- Carries the load plate of a closed linear slide and joins it to guide block and ball nut. Two slides per machine, 100 parts a year.
- Datum: slide's centre line x = 0, underside z = 0.
- Guide block: top at z = 19, M3 threads on a 20 x 20 square.
- Ball nut: axis at z = 29, body 15 x 22 long; its flange bears on one end face, with M3 screws at x = ±11.5.
- Channel walls: 29 apart up to z = 22, then 36 apart up to their top at z = 37.
- A fixed cover strip, 26 wide, runs the whole length from z = 41 to 42.5.
- Load plate: underside at z = 47, M3 screws on 34.5 x 36 (across x along).
- Length at most 53; a sensor stands at x = -23.
- Loads: 120 N along the screw; 38 N m about the travel direction at the plate.

The strip never moves, so the part has to pass under it and come up on both sides. That gives a block with two ears and a trough between them, 27.2 mm wide, which clears the strip by 0.6 mm at each side and 0.7 mm below. I mill it from 6061, 50 mm long.

A 15 mm fitted bore takes the nut. The guide-block screws pass down beside it with 0.8 mm of metal between, so both have to be located from the same faces. Their heads sink below the trough's floor.

The ears are 42 mm across outside and end at z = 47. With the plate tipping on one ear's edge, 38 N m puts 38,000 / 38 / 2 = 500 N on each far M3 screw. The body below is stepped to follow the channel, 0.5 to 0.7 mm clear.

The part in FreeCAD (millimetres):

```python
"""Slider."""

import FreeCAD as App
import Part
from FreeCAD import Vector

PITCH = {3: 0.5}
CLEAR = {3: 3.4}
LEAD_IN = 0.4


def grid(first, second):
    return [(a, b) for a in first for b in second]


def about(middle, size):
    return middle - size / 2, middle + size / 2


SLIDE_W, SLIDE_FLOOR, SLIDE_WALL, SLIDE_COVER, SLIDE_TOP = 42, 6, 37, 41, 47
SCREW_Z, BLOCK_Z = 29, SLIDE_FLOOR + 13  # inside of the slides
BLOCK_HOLES = 20
SLIDER_L, NUT_HOLES, EAR_HOLES = 50, 23, grid(about(0, 34.5), about(0, 36))
DOWN = Vector(0, 0, -1)


def turned(side, start, way):
    """A cutter turned from an outline of (diameter, depth), from its start point along way."""
    points = [Vector(0, 0, 0)] + [Vector(dia / 2, 0, z) for dia, z in side]
    outline = Part.makePolygon(points + [points[0]])
    cutter = Part.Face(outline).revolve(Vector(0, 0, 0), Vector(0, 0, 1), 360)
    cutter.Placement = App.Placement(start, App.Rotation(Vector(0, 0, 1), way))
    return cutter


def tap(d, depth, start, way):
    """A blind tapped hole with its core drilled deeper."""
    p = PITCH[d]
    core = round(d - p, 1)
    side = [(d, 0), (d, depth), (core, depth), (core, depth + 3 * p), (0, depth + 3 * p + 0.18 * core)]
    return turned(side, start, way)


w, y, channel = SLIDE_W / 2, about(0, SLIDER_L), SLIDE_COVER - 0.7
side = [(14, BLOCK_Z), (14, BLOCK_Z + 3.7), (17.4, BLOCK_Z + 3.7), (17.4, SLIDE_WALL + 0.7), (w, SLIDE_WALL + 0.7), (w, SLIDE_TOP), (13.6, SLIDE_TOP), (13.6, channel)]
corners = [Vector(x, y[0], z) for x, z in side + [(-x, z) for x, z in side[::-1]]]
slider = Part.Face(Part.makePolygon(corners + [corners[0]])).extrude(Vector(0, SLIDER_L, 0))

# H7 seat for the nut, with a lead-in
seat = [(15 + 2 * LEAD_IN, 0), (15, LEAD_IN), (15, SLIDER_L), (0, SLIDER_L)]
slider = slider.cut(turned(seat, Vector(0, y[0], SCREW_Z), Vector(0, 1, 0)))
for x in about(0, NUT_HOLES):
    slider = slider.cut(tap(3, 7.5, Vector(x, y[0], SCREW_Z), Vector(0, 1, 0)))

# counterbored screw holes to the block
for a, b in grid(about(0, BLOCK_HOLES), about(0, BLOCK_HOLES)):
    start = Vector(a, b, channel)
    slider = slider.cut(Part.makeCylinder(6 / 2, channel - (BLOCK_Z + 17), start, DOWN))
    slider = slider.cut(Part.makeCylinder(CLEAR[3] / 2, channel - BLOCK_Z, start, DOWN))

for a, b in EAR_HOLES:
    slider = slider.cut(tap(3, 6, Vector(a, b, SLIDE_TOP), DOWN))

result = slider
Part.show(result)
```
